Needed: the output shaft of an air-driven swing actuator. Distances are from the chamber's middle; minus is toward the output.
- Output: 16 g7 to -66.5 mm, with a DIN 6885 key 5 x 5 x 36 and an M5 thread 12.5 mm deep in the end.
- Rear bush: 20 mm bore, from -13 mm to its flange's outer face at -24.5 mm. The shaft goes in through this bush, cap end first.
- A plastic vane hub, within ±12.2 mm, and a steel stop disc, 22.5 to 39 mm, both have 20-tooth involute bores, module 0.9, 20°. The disc runs in the front bush and must be held on the shaft.
- A cap centres on a 15 mm plain end, from 41.5 to 44.5 mm.
- 15 Nm reversing, 200 N sideways at the output end, 75 N axially either way.
- End play 0.3 to 0.4 mm.
- 20,000 a year.

Everything on the cap side of the collar has to pass a 20 mm bush, which sets the order of diameters: a 19.96 mm journal, a spline 19.8 mm over its tips, then the 15 mm end. A 27 mm collar bears on the rear bush's flange and takes the inward push.

I turn the shaft from C45 bar, mill the keyway, hob the spline in time with it, grind the running faces and nickel plate it. One spline serves vane and disc, so one hobbing does both.

A neck 15.6 mm in diameter lets the hob run out before it reaches the journal. At 15 Nm its shear stress is 16 x 15,000/(π x 15.6³), about 20 MPa, which is low for C45.

A standard circlip groove at 39.5 mm holds the disc and leaves 0.5 mm for a shim, chosen to set the end play. Shallow reliefs beside the collar give the grinding wheel room.

The model, in CadQuery:

```python
"""Shaft."""

import math
import cadquery as cq

BOSS_BACK = 23
BUSH_D = 20
BUSH_T = 1.5
BUSH_PLAY = 0.04
JOURNAL_D, OUTPUT_D, COLLAR_D, CLIP_D = BUSH_D - BUSH_PLAY, 15.98, 27, 15  # the output is 16 g7 before plating
COLLAR_IN, COLLAR_OUT, OUTPUT_END, SHAFT_END = -BOSS_BACK - BUSH_T, -27, -66.5, 44.5
RELIEF_W, RELIEF_DEEP, LEAD = 2, 0.3, 0.8
MODULE, TEETH, PRESSURE_ANGLE, SPLINE_END = 0.9, 20, 20, 38.5  # one involute spline for vane and disc
SPLINE_D = MODULE * (TEETH + 2)
SPLINE_ROOT = MODULE * (TEETH - 2.5)
JOURNAL_END, NECK_D, NECK_Z, NECK_L, NECK_ROUND = -14.8, 15.6, -9, 10, 2  # the hob runs out in the neck, short of the journal
KEY_L = 36
KEYWAY_W = 4.98
KEY_DEEP = 3
KEY_Z = -47.3
END_THREAD, END_THREAD_L, END_CORE, END_DRILLED = 5, 12.5, 4.2, 16
CLIP_GROOVE = 14.3
CLIP_SLOT = 1.1
SHIM_T = 0.5
DISC_Z = 35
DISC_T = 4
DISC_TOP = DISC_Z + DISC_T
CLIP_Z = DISC_TOP + SHIM_T


def tan(angle):
    return math.tan(math.radians(angle))


def polar(radius, angle):
    return radius * math.cos(math.radians(angle)), radius * math.sin(math.radians(angle))


def turned(points):
    """A body of revolution about z from its (r, z) corners."""
    return cq.Workplane("XZ").polyline(points).close().revolve(360, (0, 0, 0), (0, 1, 0))


def tapped(thread, length, core, depth):
    """A blind tapped hole up from z = 0, ending in the drill's 140 degree point."""
    return turned([(0, 0), (thread / 2, 0), (thread / 2, length), (core / 2, length), (core / 2, depth), (0, depth + core / 2 * tan(20))])


def spline_gaps():
    """The gaps between the spline's teeth, from the neck to the spline's end. A tooth stands on +x."""
    pitch, tip, root, pressure = MODULE * TEETH / 2, SPLINE_D / 2, SPLINE_ROOT / 2, math.radians(PRESSURE_ANGLE)
    base = pitch * math.cos(pressure)

    def half_tooth(radius):
        roll = math.acos(base / radius)
        return 90 / TEETH + math.degrees(math.tan(pressure) - pressure - math.tan(roll) + roll)

    at_base, at_pitch, at_tip = half_tooth(base), half_tooth(pitch), half_tooth(tip)
    step = 360 / TEETH
    gap = (
        cq.Workplane("XY", origin=(0, 0, NECK_Z))
        .moveTo(*polar(COLLAR_D / 2, at_tip))
        .lineTo(*polar(tip, at_tip))
        .threePointArc(polar(pitch, at_pitch), polar(base, at_base))
        .lineTo(*polar(root, at_base))
        .threePointArc(polar(root, step / 2), polar(root, step - at_base))
        .lineTo(*polar(base, step - at_base))
        .threePointArc(polar(pitch, step - at_pitch), polar(tip, step - at_tip))
        .lineTo(*polar(COLLAR_D / 2, step - at_tip))
        .close()
        .extrude(SPLINE_END - NECK_Z)
        .val()
    )
    return cq.Workplane("XY").polarArray(0, 0, 360, TEETH).eachpoint(lambda loc: gap.moved(loc))


journal, output, collar, tips, end = JOURNAL_D / 2, OUTPUT_D / 2, COLLAR_D / 2, SPLINE_D / 2, CLIP_D / 2
shaft = turned([
    (0, OUTPUT_END), (output - LEAD, OUTPUT_END), (output, OUTPUT_END + LEAD), (output, COLLAR_OUT),
    (collar - 0.3, COLLAR_OUT), (collar, COLLAR_OUT + 0.3), (collar, COLLAR_IN - 0.3), (collar - 0.3, COLLAR_IN),
    (journal, COLLAR_IN), (journal, JOURNAL_END), (journal - LEAD / 2, JOURNAL_END + LEAD), (tips, NECK_Z), (tips, SPLINE_END - 2 * LEAD),
    (tips - 2 * LEAD, SPLINE_END), (end, SPLINE_END), (end, SHAFT_END - LEAD), (end - LEAD, SHAFT_END), (0, SHAFT_END)])

# grinding reliefs at the collar, the circlip's groove and the neck
for root, start, width in ((output - RELIEF_DEEP, COLLAR_OUT - RELIEF_W, RELIEF_W), (journal - RELIEF_DEEP, COLLAR_IN, RELIEF_W),
                           (CLIP_GROOVE / 2, CLIP_Z, CLIP_SLOT)):
    shaft = shaft.cut(turned([(root, start), (collar, start), (collar, start + width), (root, start + width)]))
neck = (
    cq.Workplane("XZ")
    .moveTo(NECK_D / 2 + NECK_ROUND, NECK_Z)
    .slot2D(NECK_L, 2 * NECK_ROUND, 90)
    .revolve(360, (0, 0, 0), (0, 1, 0))
)
shaft = shaft.cut(neck).cut(spline_gaps())

# the keyway points the way of the vane and the scale's zero; a jig holds all three so at assembly
keyway = (
    cq.Workplane("YZ", origin=(output - KEY_DEEP, 0, KEY_Z))
    .slot2D(KEY_L + 0.1, KEYWAY_W, 90)
    .extrude(2 * KEY_DEEP)
)
shaft = shaft.cut(keyway)
shaft = shaft.cut(tapped(END_THREAD, END_THREAD_L, END_CORE, END_DRILLED).translate((0, 0, OUTPUT_END)))

result = shaft
```
